A front mudguard of 3 mm sheet needs its outer edge stiffened and closed against spray. Seen from the side, with the wheel's centre as datum, the guard's outer skin runs level at 655 mm up, from 230 mm ahead, then turns down through a 330 mm radius into an upright run 687 mm behind, which ends 180 mm below the centre. The tyre's radius is 510 mm; it rises 51 mm to its bump stop, and when steered it comes no further back than 475 mm at this edge. Stones and salt water hit the part, and 60 are needed a year.

A band standing on edge under the skin stiffens it far more than a thicker skin would. Folding a flange round the 330 mm bend would need a forming tool, which 60 pieces a year do not justify. So the lip is a separate flat piece of 3 mm S235, laser-cut to the curve, welded under the guard's edge and powder coated with it.

It follows the inside of the skin and reaches 55 mm in from the guard's outer face. Above the wheel that leaves 655 - 55 - 561 = 39 mm when the tyre is up at its stop. Behind, the lip's edge is 632 mm from the wheel's centre, 157 mm clear of the steered tyre. The inner curve has a 275 mm radius, so the band keeps its 52 mm width all round.

CAD program (CadQuery, mm):

```python
"""Front lip.

X points to the vehicle's left, Y to the rear, Z up. Y and Z count from the ground under the wheel's centre, which lies at Z = 510.
"""

import cadquery as cq

T2 = 1.9
T3 = 3.04
T13 = 12.7
PACK_Y = (1400, 2940)
PACK_SEAT = (PACK_Y[0] - T2, PACK_Y[1] + T2)
STEP_Y = (700, PACK_SEAT[0] - T13)
GUARD_LIP = 55
FRONT_GUARD_R = 330
FRONT_GUARD = [(-230, 1165), (STEP_Y[0] - T13, 1165), (STEP_Y[0] - T13, 330)]  # (y, z)

(y0, top), (y1, _), (_, low) = FRONT_GUARD
bend_y, bend_z = y1 - FRONT_GUARD_R, top - FRONT_GUARD_R

result = (
    cq.Workplane("YZ")
    .moveTo(y0, top - T3)
    .lineTo(bend_y, top - T3)
    .tangentArcPoint((y1 - T3, bend_z), relative=False)
    .lineTo(y1 - T3, low)
    .lineTo(y1 - GUARD_LIP, low)
    .lineTo(y1 - GUARD_LIP, bend_z)
    .tangentArcPoint((bend_y, top - GUARD_LIP), relative=False)
    .lineTo(y0, top - GUARD_LIP)
    .close()
    .extrude(T3)
)
```
